The outer bay of a solar wing folds back by 180° for launch. Two springs, one at each end of the fold, swing it open in orbit and keep it pressed against its stop.

Datum: the hinge pin's axis, with the wing open.

- The pin has a plain length of 17 mm diameter, 51 mm long between a hinge face and a collar.
- On either side runs a tube of 25 mm diameter, parallel to the pin, 15 mm to the side and 24 mm below. One belongs to the wing, the other to the folding bay. The spring pushes on both from above.
- Torque of the pair: at least 1.1 N m open, at most 3.3 N m folded.
- Vacuum, no lubricant; folded for months, opened a few dozen times.
- Eight springs a year.

The torque must last through 180°, so the spring has to be soft and well wound up. A torsion spring on the pin does that without extra parts.

Spring-steel wire of 2.3 with 17 coils on a mean diameter of 20.7 gives 0.256 N m/rad. Wound by 145° when open, two springs give 1.3 N m; folded, at 325°, they give 2.9 N m. Bending stress is then about 1,300 MPa, high but usual for hard-drawn spring wire.

The coil's radius comes from the tubes: 24 less half of tube and wire is 10.35, so the legs run straight off the coil and lie on the tubes' tops. Each is 23 long and passes 8 beyond the tube's centre.

At a pitch of 2.7 the coil is 48 long and fits the 51. The gaps keep the coils from rubbing. Folding tightens it to about 17.8 inside, still clear of the 17 pin.

The part is drawn as it sits with the wing open, already wound by 145°. Coiled to that shape, a pair would give nothing open and only 1.6 N m folded. So the spring is ordered to its free shape, which the program's heading gives too: 16.6 coils on a mean diameter of 21.2, with one leg turned back by 145° from where it is drawn, against the winding. At fitting it is wound by these 145°, and held so until its legs lie on the tubes.

The part in FreeCAD (millimetres):

```python
"""Fold spring, as it sits with the wing open, wound by 145 degrees. The pin's axis is z, the coil starts at z = 0, and +x points down to the tubes.
It is not coiled to this shape but to its free one: 16.6 coils on a mean diameter of 21.2, with one leg turned back by 145 degrees from here, against the winding."""

import FreeCAD as App
import Part
from FreeCAD import Vector

WING_RIB_D = 25
FOLD_UP = 24
FOLD_WIRE, FOLD_COIL_PITCH, FOLD_COILS, FOLD_LEG = 2.3, 2.7, 17, 23  # 2.9 N m a tip folded, 1.3 open
FOLD_COIL_R = FOLD_UP - (WING_RIB_D + FOLD_WIRE) / 2


def spring_line(r, pitch, wound, legs):
    """The centre line of a torsion spring: a leg, a right-hand coil that starts on +x, and a leg."""
    height = pitch * wound / 360
    coil = Part.Wire(Part.makeHelix(pitch, height, r).Edges)
    turn = App.Rotation(Vector(0, 0, 1), wound)
    start = Vector(r, 0, 0)
    end = turn.multVec(start) + Vector(0, 0, height)
    first = (start, Vector(r, -legs[0], 0))
    last = (end, end + turn.multVec(Vector(0, legs[1], 0)))
    return coil, first, last


def torsion_spring(wire, *winding):
    coil, first, last = spring_line(*winding)
    helix = coil.Edges[0]
    tangent = helix.tangentAt(helix.FirstParameter)
    profile = Part.Wire(Part.Circle(first[0], tangent, wire / 2).toShape())
    spring = coil.makePipeShell([profile], True, True)
    for end, tip in (first, last):
        leg = tip - end
        spring = spring.fuse(Part.makeSphere(wire / 2 + 0.02, end, leg))
        spring = spring.fuse(Part.makeCylinder(wire / 2, leg.Length, end, leg))
    return spring


FOLD_WINDING = (FOLD_COIL_R, FOLD_COIL_PITCH, 360 * FOLD_COILS, (FOLD_LEG, FOLD_LEG))

result = torsion_spring(FOLD_WIRE, *FOLD_WINDING)
Part.show(result)
```
